We need the tyre for the driven wheels of an indoor robot, 2,000 a year. Take the inner end of its seat on the rim as datum. The rim is 136.0 mm across there and tapers to 134.6 at 37 mm further out; at the datum a lip of 142 mm stops the tyre. The axle runs 80 mm above the floor. Outward, the base's opening ends 50 mm from the datum beside the axle, and 42 mm from it near the tyre's front and rear.

Each tyre normally carries 37 N, and up to 85 N when the suspension is on its stop. Motor and brake put in 3 N·m at most. The robot often turns on the spot, on hard floors that may be wet from mopping.

The tyre must grip a smooth floor under only 37 N, so it is solid rubber, pressed and cured in a two-plate mould. The axle's height fixes the outside at 160 mm. I make it 38 wide, which stays 12 inside the opening beside the axle and 4 near the tyre's front and rear. The outside leaves about 12 of rubber over the rim.

The tread is crowned: 160 in the middle and 0.8 less in diameter toward each side. The wheel then bears near its middle and scrubs less when the robot turns on the spot. The crown is also the largest diameter, so the mould parts there and both halves draw. The outer corners are rounded by 6.

The bore follows the rim's taper and is plain, because bonding is enough: 3 N·m at a radius of 68 is 44 N, spread over some 16,000 mm².

The part in FreeCAD (millimetres):

```python
"""Tyre. Its axis is z, which runs outward; the datum, the inner end of the seat, lies at z = 15."""

import FreeCAD as App
import Part
from FreeCAD import Vector

WHEEL_D = 160
TYRE_W = 38
TRACK = 296
MOTOR_X = 114  # the gearbox's face; a drive's own z runs outward from here
RIM_R = 68
TYRE_Z = TRACK / 2 - MOTOR_X - TYRE_W / 2

tyre = Part.makeCone(WHEEL_D / 2 - 0.4, WHEEL_D / 2, TYRE_W / 2, Vector(0, 0, TYRE_Z))
tyre = tyre.fuse(Part.makeCone(WHEEL_D / 2, WHEEL_D / 2 - 0.4, TYRE_W / 2, Vector(0, 0, TYRE_Z + TYRE_W / 2)))
tyre = tyre.cut(Part.makeCone(RIM_R, RIM_R - 0.72, TYRE_W, Vector(0, 0, TYRE_Z))).removeSplitter()

shoulders = [e for e in tyre.Edges if isinstance(e.Curve, Part.Circle) and WHEEL_D / 2 - 1 < e.Curve.Radius < WHEEL_D / 2 - 0.1]
tyre = tyre.makeFillet(6, shoulders)

result = tyre
Part.show(result)
```
